Behind the circuit boards of a racing quadcopter, a capacitor 8 mm in diameter lies with a 3.5 mm battery lead along each side, all tied down to a flat tongue 14.4 mm wide. The capacitor's axis is 8.6 mm above the tongue, fixed by its soldered legs; the leads lie against it, 5.4 mm to either side. Something must fill the space beneath, so that a 3.6 mm cable tie can be drawn tight without bending the legs or cutting into the leads. Motors shake it all the time. The filler goes on the tongue first, and the frame is turned over before the tie is there to hold it. The number needed is 3,000 a year.

The filler has to be soft, grip the leads and stay put under vibration. Chloroprene rubber does that, and a plain block can be cut from sheet with a steel-rule die, which costs little. The sheet is bought with a self-adhesive back, which holds the block to the tongue until the tie is drawn.

The underside of the capacitor is 8.6 - 4 = 4.6 mm above the tongue. I take 5 mm sheet, so the capacitor presses 0.4 mm into the rubber and is supported before the tie is drawn. The leads rest on the same face. The width is that of the tongue, 14.4 mm, which supports both leads fully and lets the tie run straight down the sides. A length of 9 mm gives the 3.6 mm tie room on both sides. The corners are rounded to 1 mm, which is easier on the bent rule.

The model, in CadQuery:

```python
"""Capacitor saddle."""

import math
import cadquery as cq

ARM_T, PLATE_T = 5, 2
GRIP_T = 3
Z_BOTTOM = GRIP_T
Z_ARM = Z_BOTTOM + PLATE_T
Z_CLAMP = Z_ARM + ARM_T
Z_DECK = Z_CLAMP + PLATE_T
SPACER_LOW = 5
ESC_T = 1.6
Z_ESC = Z_DECK + SPACER_LOW
BATTERY_WIRE = 3.5
CAP_D = 8
CAP_RISE = 2
SADDLE_L, SADDLE_T, SADDLE_CORNER = 9, 5, 1  # rubber under the capacitor and the battery leads
Z_CAP, Z_TIED = Z_ESC + ESC_T + CAP_RISE, Z_DECK + SADDLE_T + BATTERY_WIRE / 2  # the battery leads lie on the saddle, against the capacitor
TIED_Y = math.sqrt(((CAP_D + BATTERY_WIRE) / 2) ** 2 - (Z_CAP - Z_TIED) ** 2)
TONGUE = TIED_Y + BATTERY_WIRE / 2  # half its width

saddle = (
    cq.Workplane("XY")
    .rect(SADDLE_L, 2 * TONGUE)
    .extrude(SADDLE_T)
    .edges("|Z")
    .fillet(SADDLE_CORNER)
)

result = saddle
```
